In a welding robot's forearm joint, a torch cable and two motor leads pass through a hollow reducer whose inner shaft spins at up to 3,330 rpm. This part keeps them apart. Lengths run back from the reducer's output face.

- Spinning passage: bore 56 mm, from 1 to 78 mm back. Screw heads on its end reach to 81 mm.
- Output ring: bore 62 mm. It turns with the forearm.
- Forearm: bolted to the output face, with a recess 66 mm wide and 3 mm deep round a 50 mm cable bore.
- In that recess's floor lies the rim of a rubber boot, 58 mm wide, standing 0.5 mm proud. It must be pressed flush.
- Cables: within a 45 mm circle; they twist 155 degrees each way.
- Quantity: 400 a year.

The tube stands still with the forearm while the passage spins round it, so it needs air outside and a smooth wall inside. With 54 mm outside it clears the 56 mm passage by 1 mm all round. With 50 mm inside it matches the forearm's bore, so the cables meet no step. That leaves a 2 mm wall, which is enough for a guard that carries no load.

Acetal suits the rubbing cables, and if it ever touches the spinning steel it slides. It is turned from tube.

A flange 65.9 mm wide and 3 mm thick fills the forearm's recess. The output ring bears on its outer edge, so bolting the forearm on holds the tube without screws, and the same flange presses the boot's rim flush.

The tube runs 86 mm back, 5 mm past the last screw heads, so a slack cable can't fall on them.

The model, in CadQuery:

```python
"""J4 guard tube."""

import cadquery as cq

edge = 0.5  # the chamfer of its edges

# outside and inside as (diameter, z)
outside = [(54, -86), (54, 0), (66 - 0.1, 0), (66 - 0.1, 3)]
inside = [(50, -86), (50, 3)]

result = (
    cq.Workplane("XZ")
    .polyline([(d / 2, z) for d, z in outside + inside[::-1]])
    .close()
    .revolve(360, (0, 0), (0, 1))
    .edges("%CIRCLE")
    # all but the inner corner under the flange
    .filter(lambda e: abs(e.Center().z) > 0.01 or e.radius() > 30)
    .chamfer(edge)
)
```
